- Job: the fixed axle of a conveyor's idler roller, which also holds the two side rails at their distance.
- Datum: the roller's middle, along the axis.
- Rails: inner faces at ±140.8. In one of the robot's two conveyors each has a slot 5.5 wide, along which the axle can be shifted by 9 mm to slacken the belt; in the other each has a round hole of 5.5.
- Bearings: two 6001 (12 x 28 x 8), from ±126 to ±134, in a tube of 268 length. Their inner rings are pressed on and need a stop on the inward side.
- Room: the tube's bore is about 26.
- Load: about 300 N of belt pull, shared by the bearings; the axle doesn't turn. On the door, a stop sleeve at each end adds about 225 N, 5 outside the rail's inner face.
- Inside a cargo box and on its door, which may be opened in the rain.
- 150 a year: a third one in each robot serves as a tie bar between the door's rails, without a roller. The post of the door's actuator is screwed into one of its ends, through the rail, and brings about 300 N across the axis, 22.2 outside the rail's inner face.

The axle is drawn 6061-T6 bar, 15 across and 281.6 long, so the rails clamp on its end faces. Only the ends are turned.

Each journal is 12.01 for a light press in the bearing. It begins at a shoulder at 126, which stops the inner ring and sets the bearings' distance. The 15 mm body leaves 1.5 of shoulder and runs free inside the tube.

An M5 thread, 15 deep in each end, takes a screw through the rail's slot or hole. Where there are slots, slackening two screws lets the axle slide back for the belt.

The rails are only 10.8 from the bearings' middles, so bending is small: 150 N x 10.8 = 1.6 N m. The body's modulus is 331 mm³, which gives 5 MPa; the journals stay near 10 MPa, or 17 with the door stop's 225 N x 5 = 1.1 N m added. The tie bar is loaded most: the actuator's 300 N x 22.2 = 6.7 N m gives about 40 MPa in its turned end, still low for 6061-T6. Steel would add only weight.

CAD program (FreeCAD, mm):

```python
"""Idler axle."""

import FreeCAD as App
import Part
from FreeCAD import Vector

WALL_X = 145
ROLLER_L = 268
FLOOR_RAIL_T, RAIL_PLAY = 4, 0.2
BED_X = WALL_X - FLOOR_RAIL_T - RAIL_PLAY
THREAD = {3: 0.5, 4: 0.7, 5: 0.8, 6: 1, 8: 1.25}
SIDES = (1, -1)


def tapped(shape, point, inward, d, depth):
    """Blind threads, with the core drilled two pitches deeper."""
    core, floor = round(d - THREAD[d] + 0.01, 1) / 2, depth + 2 * THREAD[d]
    thread = Part.makeCylinder(d / 2, depth, point, inward)
    drill = Part.makeCylinder(core, floor, point, inward)
    tip = Part.makeCone(core, 0, 0.6 * core, point + inward * floor, inward)
    return shape.cut(thread.multiFuse([drill, tip]).removeSplitter())


Z = Vector(0, 0, 1)

shoulder = ROLLER_L / 2 - 8
body = Part.makeCylinder(7.5, 2 * shoulder, Z * -shoulder)
journal = Part.makeCylinder(6.005, 2 * (BED_X - 0.5), Z * -(BED_X - 0.5))  # 6001
ends = [Part.makeCone(6.005, 5.5, 0.5, Z * (s * (BED_X - 0.5)), Z * s) for s in SIDES]
axle = body.multiFuse([journal] + ends).removeSplitter()
for s in SIDES:
    axle = tapped(axle, Z * (s * BED_X), Z * -s, 5, 15)

result = axle
Part.show(result)
```
